Two gearmotors lie end to end across the underside of an outdoor robot, where its wheels throw up gravel. They need a guard.

- Datum: the ground under the drive axle; x forward, y left, z up.
- The gearmotors' common axis is at x 0, z 175. They reach 31 mm below it and to each side, and run from y -158 to 158, where solid wheel housings begin.
- The floor above is 2 mm aluminium, its underside at z 223.
- The battery tray begins at x -92 behind, and a fan's filter at x 104 in front.
- The guard must stay above z 110, must not hold water, and has to come off for work on the motors.
- Load: stones and grass, no lifting.
- Yearly quantity: 120.

I make the guard a folded channel with two flanges, from 1 mm 5052-H32. It only turns stones away, so thin sheet is enough, and a dent has room: the inside is 7 mm below the gearmotors and 16 mm from them at the sides.

Outside, the channel is 96 mm wide and 87 mm deep, so its underside is at z 136. It is 308 mm long and ends 4 mm short of the wheel housings. The ends stay open, and water runs out there.

The flanges lie under the floor and reach x ±78, which keeps 14 mm from the battery tray and 26 mm from the filter. Four tapping screws at x ±68, y ±135 go up into the floor. They stand 20 mm out from the channel's walls, so a driver reaches them straight from below.

CAD program (OpenSCAD, mm):

```openscad
/*
Belly pan. Guards both gearmotors from stones.

x and y are the robot's; z = 0 is the floor's underside, 223 above the ground.
*/

$fn = 96;

FLOOR_Z = 223;
BELLY_X = 48;
BELLY_HALF = 154;
BELLY_Z = 136;
BELLY_T = 1;
BELLY_SCREWS = [for (x = [-68, 68], y = [-135, 135]) [x, y]];
CLEAR = 4.5;  // M4
BEND = 2;  // inner radius
eps = 0.01;

foot = BELLY_SCREWS[3][0] + 10;
depth = BELLY_Z - FLOOR_Z;

module bore(d, z0, z1, at) {
    for (p = at)
        translate([p[0], p[1], z0 - eps])
            cylinder(d = d, h = z1 - z0 + 2 * eps);
}

// The space above the sheet, in x and z, with its bends rounded.
module hollow() {
    x = BELLY_X - BELLY_T;
    wide = foot + 10;
    offset(r = -BEND - BELLY_T) offset(delta = BEND + BELLY_T)
        offset(r = BEND) offset(delta = -BEND)
            polygon([
                [-x, depth + BELLY_T], [x, depth + BELLY_T],
                [x, 0], [wide, 0], [wide, 10],
                [-wide, 10], [-wide, 0], [-x, 0]
            ]);
}

// Sheet of thickness BELLY_T, folded around the hollow and cut off at the feet.
module folded() {
    intersection() {
        difference() {
            offset(delta = BELLY_T) hollow();
            hollow();
        }
        translate([-foot, depth - 1])
            square([2 * foot, 2 - depth]);
    }
}

difference() {
    rotate([90, 0, 0])
        linear_extrude(2 * BELLY_HALF, center = true)
            folded();
    bore(CLEAR, -BELLY_T, 0, BELLY_SCREWS);
}
```
